A finger moves the shutter of a coffee hopper by this small knob, with a push of up to 20 N near its top. It is fixed for good in a 3.2 mm hole in the shutter's 0.91 mm steel sheet. The shutter is a dome, with a radius of 60.4 mm on its upper face, and the hole is square to that face. The hopper's lid, also 0.91 mm thick, lies 0.6 mm above the shutter, and the knob stands up through the lid's window. The ends of that window are the shutter's stops: at each end of travel the window's edge comes to 4 mm from the hole's axis and must meet the knob squarely. Beans lie under the shutter, so nothing may work loose. The maker needs 1,500 a year.

A screw could come loose into the beans, so the knob is riveted. It is turned from C10C, a cold-heading steel that spreads without cracking, and browned.

A 3 mm stem passes through the sheet and is closed to a head 4.6 mm across and 1.2 mm high. Above the sheet stands a foot of 8 mm diameter. Its underside is flat and the dome lies 0.13 mm lower at its rim, so it bears at the hole's edge, 1.6 mm from the axis. That is barely outside the stem, so a 20 N push 11 mm up bends the stem, with 20 × 11 = 220 N mm. Even if the stem took all of it, the stress would be 220 / (π × 3³ / 32) = 83 MPa, well below the 200 MPa or more at which this steel yields.

The foot is cylindrical for its first 1.5 mm. That is the height of the gap plus the lid's thickness, so the window's edge meets a straight wall and cannot ride up a slope.

Above it the knob narrows to about 5.7 mm and widens again to 8 mm, which gives a fingertip hold. The whole knob stands 11.5 mm high.

CAD program (FreeCAD, mm):

```python
"""Shutter knob."""

import FreeCAD as App
import Part
from FreeCAD import Vector

SHEET = 0.91
PEG_R = 4
PEG_STEM_D, PEG_GRIP, PEG_HEAD_D, PEG_HEAD_H = 3, SHEET + 0.05, 4.6, 1.2
PEG = [(PEG_R, 0), (PEG_R, 1.5), (2.4, 5.5), (PEG_R, 9.5), (PEG_R, 11), (0, 11.5)]
WAIST_FILLET, RIM_FILLET = 6, 0.6


def edges_at(shape, z):
    return [e for e in shape.Edges if all(abs(v.Z - z) < 1e-6 for v in e.Vertexes)]


head = [(0, -PEG_GRIP - PEG_HEAD_H), (PEG_HEAD_D / 2, -PEG_GRIP - PEG_HEAD_H), (PEG_HEAD_D / 2, -PEG_GRIP)]  # riveted

profile = [*head, (PEG_STEM_D / 2, -PEG_GRIP), (PEG_STEM_D / 2, 0), *PEG]
points = [Vector(x, 0, z) for x, z in profile]
face = Part.Face(Part.makePolygon(points + points[:1]))

result = face.revolve(Vector(0, 0, 0), Vector(0, 0, 1), 360)
result = result.makeFillet(WAIST_FILLET, edges_at(result, 5.5))
result = result.makeFillet(RIM_FILLET, edges_at(result, 11))
Part.show(result)
```
